In a servo motor's power socket, this contact carries current from the cable's plug straight to a circuit board, whose faces are parallel to the plug's direction of entry. Take the socket's floor as datum. The plug comes from above and needs at least 3 mm of contact. The floor is 1.2 mm thick, and the contact is sealed into it with epoxy. The board's hole, 1.0 mm across, lies 3.9 mm below the datum; the board's near face is 1.5 mm to the side of the contact's axis and its far face 2.5 mm. Current is 1.6 A continuous and 5.8 A peak. The joint must take solder, and the top must survive repeated plugging. 300,000 are needed a year.

The path turns one right angle, so a bent wire does the whole job in one piece, with no joint between plug and board. I use brass C260, which bends and solders well, and gild it so that the plugged end doesn't tarnish.

At 0.8 mm diameter the section is 0.5 mm², or 3.2 A/mm² continuous and 11.5 at peak. It leaves 0.1 mm all round in the board's hole. The pin stands 3.4 mm above the floor.

The bend has a 1.2 mm radius on the centreline. It begins 1.5 mm under the floor's lower side, so the wire is straight where it is sealed. It ends 0.3 mm before the board; a radius over 1.5 mm would run the curve into the hole. The tail reaches 2.6 mm, just past the far face. Both ends are chamfered 0.2 mm to lead into plug and board.

The part in CadQuery (millimetres):

```python
"""Power pin."""

import cadquery as cq

STACK = 24
STACK_AT = 15
REST_H = 6
STAR_AT = STACK_AT + STACK + REST_H
WELL_AT = 47.5
WELL_FLOOR = 25.8
PIN_D = 0.8
POWER_UP, POWER_BEND, POWER_ROWS = 3.4, 1.2, (21.9, 19.4)  # the power pins' tails enter the board in two rows
POWER_TAIL = WELL_AT - STAR_AT + 0.1
row = POWER_ROWS[0]

path = (
    cq.Workplane("YZ")
    .moveTo(POWER_UP, 0)
    .lineTo(row - WELL_FLOOR + POWER_BEND, 0)
    .tangentArcPoint((row - WELL_FLOOR, -POWER_BEND), relative=False)
    .lineTo(row - WELL_FLOOR, -POWER_TAIL)
)

pin = (
    cq.Workplane("XZ", origin=(0, POWER_UP, 0))
    .circle(PIN_D / 2)
    .sweep(path)
    .faces("%PLANE")
    .edges()
    .chamfer(PIN_D / 4)
)

result = pin
```
